Lifted and turned by hand, this part sets an air regulator's pressure; pushed down, it locks the setting. Heights are from the top of the bonnet's 32 mm tower, on which it rests when locked.
- Turn a 7 mm square, 9 mm over its corners, that stands up to 10.5 mm. The torque is an estimated 1.1 N·m.
- Lift 4 mm, stay captive, and click into both positions. Four sprung fingers on the tower have barbs 33.8 mm across, with undersides at 8.2 mm and tips at 10.7 mm.
- Lock at any setting on pointed teeth 9° apart, 34.8 mm across, from −28 to −23.4 mm.
- Pass through a nut 39.84 mm inside.
- Stay below 32 mm when lifted.
- Expect oily hands, spanner knocks and 0 to 80 °C.
- Yearly need: 8,000.

The nut limits the knob to 39.5 mm diameter. At 1.1 N·m that asks for 1,100/39.5 = 28 N from each side of the hand, so twenty grip flutes, 0.9 mm deep, run up the side. Acetal is moulded, as it suits the sliding and clicking parts and stands oil.

Forty slots inside the rim match the 9° teeth. Their mouths flare until they meet, so a tooth always finds one. The teeth enter 3.6 mm, and the 4 mm lift frees them.

A central boss rests on the tower and holds a 7.45 mm square socket. With the knob lifted, 6.5 mm of the drive is still engaged.

The fingers run in a groove inside the bore. A low ridge, 33.2 mm across, makes the click, and a square ledge ends the lift. This groove is turned after moulding, so the core can pull straight out. Radii of 1.3 and 0.9 mm under the roof ease the corners that a knock would load.

The part in FreeCAD (millimetres):

```python
"""Knob. Its rim is at z = 0; when locked, the top of the bonnet's tower is at z = 27.

BONNET_Z, KNOB_Z and COLLAR_Z are heights above the regulator's port axis.
"""

import math
import FreeCAD as App
import Part
from FreeCAD import Vector

BONNET_Z = 30
KNOB_Z, KNOB_H, KNOB_RIBS, KNOB_LIFT = 56, 41.5, 20, 4
KNOB_R = 19.75  # passes the panel nut, whose crests are 39.84 across
COLLAR_Z = 77.5
SQUARE = 7
UP = Vector(0, 0, 1)


def turned(profile):
    """Revolves a profile of (radius, height)."""
    points = [Vector(r, 0, z) for r, z in profile]
    return Part.Face(Part.makePolygon(points + points[:1])).revolve(Vector(), UP, 360)


def rectangle(w, h, r, z):
    """A centred rectangle, with round corners if r is given."""
    x, y = w / 2, h / 2
    if not r:
        return Part.makePolygon([Vector(-x, -y, z), Vector(x, -y, z), Vector(x, y, z), Vector(-x, y, z), Vector(-x, -y, z)])
    c = r * (1 - math.sqrt(0.5))
    curves = [
        Part.LineSegment(Vector(r - x, -y, z), Vector(x - r, -y, z)),
        Part.Arc(Vector(x - r, -y, z), Vector(x - c, c - y, z), Vector(x, r - y, z)),
        Part.LineSegment(Vector(x, r - y, z), Vector(x, y - r, z)),
        Part.Arc(Vector(x, y - r, z), Vector(x - c, y - c, z), Vector(x - r, y, z)),
        Part.LineSegment(Vector(x - r, y, z), Vector(r - x, y, z)),
        Part.Arc(Vector(r - x, y, z), Vector(c - x, y - c, z), Vector(-x, y - r, z)),
        Part.LineSegment(Vector(-x, y - r, z), Vector(-x, r - y, z)),
        Part.Arc(Vector(-x, r - y, z), Vector(c - x, c - y, z), Vector(r - x, -y, z)),
    ]
    return Part.Wire([curve.toShape() for curve in curves])


def pad(z, w, h, length, draft=1, r=0):
    """A rectangular boss or pocket that narrows along its way; a negative length goes down."""
    d = abs(length) * math.tan(math.radians(draft))
    end = rectangle(w - 2 * d, h - 2 * d, r - d if r else 0, z + length)
    return Part.makeLoft([rectangle(w, h, r, z), end], True, True)


def prism(corners, length, draft):
    """A prism on the XY plane that narrows upward; its corners run counterclockwise."""
    d = length * math.tan(math.radians(draft))
    base = [Vector(x, y, 0) for x, y in corners]
    top = []
    for i, p in enumerate(base):
        u = (p - base[i - 1]).normalize()
        v = (base[(i + 1) % len(base)] - p).normalize()
        top.append(p + (v - u) * (d / u.cross(v).z) + Vector(0, 0, length))
    return Part.makeLoft([Part.makePolygon(base + base[:1]), Part.makePolygon(top + top[:1])], True, True)


def around(feature, count):
    return [feature.rotated(Vector(), UP, 360 * k / count) for k in range(count)]


def roof_edges(shape, r_min, r_max):
    """The edges at the height of the roof whose ends lie between two radii."""
    return [e for e in shape.Edges
            if all(abs(v.Z - KNOB_ROOF) < 0.01 and r_min < math.hypot(v.X, v.Y) < r_max for v in e.Vertexes)]


THRUST_T = 1.5
BONNET_ROOF = COLLAR_Z + THRUST_T - BONNET_Z
BONNET_TOP, KNOB_RIM = BONNET_ROOF + 4, KNOB_Z - BONNET_Z
LOCK_SLOTS, LOCK_H = 40, 3.6  # teeth and slots are pointed, so that they find each other at any setting
CATCH_Z = 35.2
CATCH_R = 16.9
LEDGE_Z, GROOVE_R, RIDGE_R = CATCH_Z - KNOB_LIFT, CATCH_R + 0.05, CATCH_R - 0.28
KNOB_GROOVE = [(GROOVE_R, LEDGE_Z), (GROOVE_R, LEDGE_Z + 0.8), (RIDGE_R, LEDGE_Z + 2.3), (GROOVE_R, CATCH_Z - 0.1),
               (GROOVE_R, CATCH_Z + 2.2)]  # the barbs click over its ridge and stop on its square ledge
CROWN_Z = 36
KNOB_ROOF, SOCKET_W = KNOB_H - 3.3, 12.4


def moulded_knob():
    socket = BONNET_TOP - KNOB_RIM
    profile = [(19, CROWN_Z), (KNOB_R, CROWN_Z), (KNOB_R - 0.1, KNOB_H - 0.6), (KNOB_R - 0.7, KNOB_H), (17.1, KNOB_H), (16.5, KNOB_H - 1),
               (3, KNOB_H - 1), (2.4, KNOB_H), (0, KNOB_H), (0, 0), (18.9, 0), (KNOB_R - 0.3, 1), (KNOB_R - 0.3, 4), (KNOB_R, 5), (KNOB_R, 26), (19, 28)]
    line = Part.makePolygon([Vector(x, 0, z) for x, z in profile])
    waist = Part.Arc(Vector(19, 0, 28), Vector(18.5, 0, 32), Vector(19, 0, CROWN_Z)).toShape()
    knob = Part.Face(Part.Wire(line.Edges + [waist])).revolve(Vector(), UP, 360)

    flute = turned([(0, 3.5), (1.4, 3.5), (2.7, 5.5), (2.7, 29), (0, 29)])
    knob = knob.cut(around(flute.translated(Vector(KNOB_R + 1.8, 0, 0)), KNOB_RIBS))
    notch = pad(KNOB_H, 2.6, 3.4, -4.6, 2)
    knob = knob.cut(around(notch.translated(Vector(KNOB_R + 0.3, 0, 0)), 16))  # notched crown
    knob = knob.cut(Part.makeCone(33 / 2, 33 / 2 - KNOB_ROOF * math.tan(math.radians(0.6)), KNOB_ROOF))

    slot = prism([(16, -1.18), (17.55, -0.31), (17.55, 0.31), (16, 1.18)], LOCK_H + 0.3, 0.7)
    knob = knob.cut(around(slot, LOCK_SLOTS))  # locking slots
    mouth = Part.makePolygon([Vector(16, -1.42, 0), Vector(16, 1.42, 0), Vector(16, 0, 2.4), Vector(16, -1.42, 0)])
    knob = knob.cut(around(Part.Face(mouth).extrude(Vector(1.6, 0, 0)), LOCK_SLOTS))  # their mouths flare until they meet

    drive = pad(KNOB_H - 3, SOCKET_W, SOCKET_W, socket - (KNOB_H - 3), r=3.5)
    knob = knob.fuse(drive).removeSplitter()  # drive socket; it rests on the bonnet
    knob = knob.cut(pad(socket, SQUARE + 0.45, SQUARE + 0.45, KNOB_ROOF - socket, 0.5, r=1.2))

    knob = knob.makeFillet(1.3, roof_edges(knob, 5, 10))  # round roots under the roof
    return knob.makeFillet(0.9, roof_edges(knob, 0, 5) + roof_edges(knob, 15, 17))


knob = moulded_knob()
knob = knob.cut(turned([(15, LEDGE_Z), *KNOB_GROOVE, (15, KNOB_GROOVE[-1][1])]))

result = knob
Part.show(result)
```
